- Turns with an endoscope's focus ring and drives a lens carrier 3 mm along the axis in 120°.
- Datum: arm's flange; plus is toward the eye.
- Housing: stainless journals Ø15.94 to 8 and Ø12.94 beyond, with a shoulder between them. Grooves Ø14.3 at 3 to 4.5 and Ø11.3 at 19.3 to 20.8 hold O-rings of 1 mm cord, to be squeezed about 15%.
- Follower: Ø2.3 pin, reaching radius 7.6, at 12.4 ±1.5, guided straight. It is already in place when this piece goes on from the eye end.
- A spring loads the follower toward the flange with 2 to 3.6 N.
- Focus ring: bore Ø18. A cone-point M1.6 screw at 20.2, tip at radius 8.15, drives the piece.
- A stop key standing to radius 7.3 begins at 22.3.
- Greased; steam at 134 °C; water outside, dry inside.
- 400 a year.

3 mm in 120° means a lead of 9 mm. The groove is cut on the lathe like a coarse thread, in the same chucking as both seal bores. Brass cuts cleanly, and nickel plating protects it from water and, greased, runs on the steel.

The groove is 2.5 mm wide, from a Ø13.6 crest to a Ø15.6 root. It opens at the front, so the sleeve winds on over the follower, and ends in a run-out groove for the tool. The spring keeps the follower on the front flank and the step at 8 mm against the housing's shoulder, so slack can't be felt.

Bores of Ø16 and Ø13 leave 0.85 mm for each cord, with lead-ins of about 20°. The rear O-ring stands about Ø13.3, so it passes under the crests unharmed.

Outside, Ø17.9 fits the ring. The screw's dimple ends at radius 8.05, with 1.55 mm of metal under it, so the seal isn't pierced. The sleeve ends at 22.1, just short of the key.

CAD program (FreeCAD, mm):

```python
"""Cam sleeve."""

import FreeCAD as App
import Part
from FreeCAD import Vector
from math import hypot, pi

GAP = 0.1
BREAK = 0.2
RAMP_L, RAMP = 0.8, 0.3                     # 20 degree lead-in of every bore that an O-ring enters
END_FLOAT = 0.2
SCREW_M = 1.6
SCREW_AT = 20
SCREW_TIP = 8.15
SCREW_POINT = 0.7
RING_BORE = 18
TURN, TRAVEL = 120, 3                                   # of ring and carrier; 100 to 350 from the tip takes 2.3
THRUST_AT = 8
FRONT_BORE = 16
REAR_BORE = 13
CAM_FROM, CAM_TO, CREST_D = 1.5, 22.1, 13.6             # the rear O-ring passes clear under the crests
TRACK_D, TRACK_W, TRACK_TURNS = 15.6, 2.5, 1.1          # helical groove inside the sleeve
RUN_OUT_D, RUN_OUT_AT, RUN_OUT_W = 15.7, 15.2, 2.8
PIN_AT = 12.4
PIN_D = 2.3
CAM_D = RING_BORE - GAP
LEAD = TRAVEL * 360 / TURN
TRACK_AT = PIN_AT + (TRACK_W - hypot(PIN_D, PIN_D * LEAD / (pi * CREST_D))) / 2     # the follower rides on the front flank
TRACK_FROM = THRUST_AT - TRACK_W / 2 - GAP
DIMPLE_AT, DIMPLE_APEX = END_FLOAT + SCREW_AT, SCREW_TIP + SCREW_POINT - SCREW_M / 2


def broken(d, z0, z1, first=BREAK, last=BREAK):
    """Rows of a round from z0 to z1 with chamfered ends; negative chamfers open a bore's mouths."""
    rows = [(d - 2 * first, z0), (d, z0 + abs(first)), (d, z1 - abs(last)), (d - 2 * last, z1)]
    return list(dict.fromkeys(rows))


def plain(d, z0, z1):
    return [(d, z0), (d, z1)]


CAM_OUT, RUN_OUT_TO = broken(CAM_D, CAM_FROM, CAM_TO, GAP), RUN_OUT_AT + RUN_OUT_W
CAM_FRONT = [(FRONT_BORE + 2 * RAMP, CAM_FROM), *plain(FRONT_BORE, CAM_FROM + RAMP_L, THRUST_AT), (CREST_D, THRUST_AT)]
CAM_REAR = [(CREST_D, RUN_OUT_TO), *broken(REAR_BORE, RUN_OUT_TO + RAMP_L, CAM_TO, 0, -GAP)]
CAM_IN = [*CAM_FRONT, (CREST_D, RUN_OUT_AT), *plain(RUN_OUT_D, RUN_OUT_AT, RUN_OUT_TO), *CAM_REAR]


def half_section(outside, inside):
    """The sketch that a turned piece is revolved from."""
    rows = [*outside, *inside[::-1]]
    points = [Vector(d / 2, 0, z) for d, z in rows]
    return Part.Face(Part.makePolygon(points + points[:1]))


start, r = -90 - (TRACK_AT - TRACK_FROM) * 360 / LEAD, CREST_D / 2
cam = half_section(CAM_OUT, CAM_IN).revolve(Vector(0, 0, 0), Vector(0, 0, 1), 360)

track = Part.Wire(Part.makeHelix(LEAD, TRACK_TURNS * LEAD, r))
depth = (TRACK_D - CREST_D) / 2
profile = Part.makePolygon([
    Vector(r - depth, 0, -TRACK_W / 2),
    Vector(r + depth, 0, -TRACK_W / 2),
    Vector(r + depth, 0, TRACK_W / 2),
    Vector(r - depth, 0, TRACK_W / 2),
    Vector(r - depth, 0, -TRACK_W / 2),
])
groove = track.makePipeShell([profile], True, True)
groove.Placement = App.Placement(Vector(0, 0, TRACK_FROM), App.Rotation(Vector(0, 0, 1), start))
cam = cam.cut(groove)

seat = Vector(0, DIMPLE_APEX, DIMPLE_AT)                        # seat of the ring screw's point
cam = cam.cut(Part.makeCone(0, SCREW_M, SCREW_M, seat, Vector(0, 1, 0)))

result = cam
Part.show(result)
```
